Design the larger gear of a middle stage in a splash-oiled crawler gearbox, 60 a year. It is driven by a 17-tooth pinion of module 4, with a left-hand helix of 15 degrees and 60 mm of teeth, at 178.07 mm between centres. It should turn about four times slower than the pinion's 327 rpm, and it passes 890 N m on to its shaft, 1,340 N m at peak.

The shaft's seat is 60 mm, ground 0.09 mm over, with an 18 × 11 × 50 mm key sunk 7 mm. From the shaft's shoulder there are 57 mm before another gear's hub. Our shop hobs and hardens teeth but can't grind them, and its lathes take 300 mm.

The centre distance sets the teeth: 69 of them, right-handed, give a ratio of 4.06. The tip circle is then 294 mm, just inside the lathe's limit. With 17 against 69, every tooth meets every other, which evens out the wear of unground flanks.

At 55 mm wide the wheel stays 2 mm clear of the neighbouring hub. The tooth force is 890 / 0.143 = 6.2 kN, only 28 MPa per module and width. The steel is 16MnCr5, case hardened, and each tooth is cut 0.3 mm thin to allow for distortion in the quench.

Only the bore is ground, to 60 mm. Shrunk on with 0.09 mm, it grips with several times the peak torque, and the key is a safeguard.

Six 48 mm holes on a 180 mm circle take out 4.7 kg. They leave 24 mm of rim under the teeth, and the keyway lies between two of them.

The part in CadQuery (millimetres):

```python
"""Second wheel.

z runs along the shaft from the machine's middle plane: the shaft's shoulder is at z = 335, and the neighbouring gear's hub ends at z = 278.
"""

import math
import cadquery as cq

module, teeth, helix, start, end, backlash = 4, 69, math.radians(15), 280, 335, 0.3
bore_d = 60
key_width, key_height, key_middle, key_sunk = 18, 11, 307, 7  # DIN 6885 A
edge = 1

width = end - start
pitch_r = module * teeth / 2 / math.cos(helix)
tip_r = pitch_r + module
root_r = pitch_r - 1.25 * module
keyway_top = bore_d / 2 - key_sunk + key_height + 0.3


def polar(radius, angle):
    return radius * math.cos(angle), radius * math.sin(angle)


def flank(root, tip, count=6):
    """Radii and angles up one side of a 20 degree involute tooth that is centred on +x."""
    pressure = math.atan(math.tan(math.radians(20)) / math.cos(helix))
    base = pitch_r * math.cos(pressure)
    half = math.pi / 2 / teeth - backlash / 2 / pitch_r + math.tan(pressure) - pressure
    low, high = [math.sqrt((radius / base) ** 2 - 1) for radius in (root, tip)]
    rolls = [low + (high - low) * k / (count - 1) for k in range(count)]
    return [(base * math.hypot(1, roll), -(half - roll + math.atan(roll))) for roll in rolls]


def twist(z):
    """Degrees by which the teeth have wound on at z."""
    return math.degrees((z - start) * math.tan(helix) / pitch_r)


def toothed():
    """The toothed length of a gear, as a solid."""
    rising = flank(root_r, tip_r)
    falling = [(radius, -angle) for radius, angle in rising[::-1]]
    step = 2 * math.pi / teeth
    profile = cq.Workplane("XY", origin=(0, 0, start)).moveTo(*polar(*rising[0]))
    for k in range(teeth):
        up, down = [[polar(radius, angle + k * step) for radius, angle in run] for run in (rising, falling)]
        profile = (
            profile.spline(up[1:], includeCurrent=True)
            .lineTo(*down[0])
            .spline(down[1:], includeCurrent=True)
        )
        if k < teeth - 1:
            radius, angle = rising[0]
            profile = profile.lineTo(*polar(radius, angle + (k + 1) * step))
    return profile.close().twistExtrude(width, twist(end))


# The bore, with a lead-in at each mouth
bore = (
    cq.Workplane("XZ")
    .polyline([
        (0, start),
        (bore_d / 2 + edge, start),
        (bore_d / 2, start + edge),
        (bore_d / 2, end - edge),
        (bore_d / 2 + edge, end),
        (0, end),
    ])
    .close()
    .revolve(360, (0, 0, 0), (0, 1, 0))
)

keyway = cq.Workplane("XY", origin=(0, 0, key_middle)).box(
    keyway_top, key_width, 500, centered=(False, True, True)
)

holes = (
    cq.Workplane("XY", origin=(0, 0, start))
    .polarArray(180 / 2, 30, 360, 6)
    .circle(48 / 2)
    .extrude(width)
)

result = toothed().cut(bore).cut(keyway).cut(holes)
```
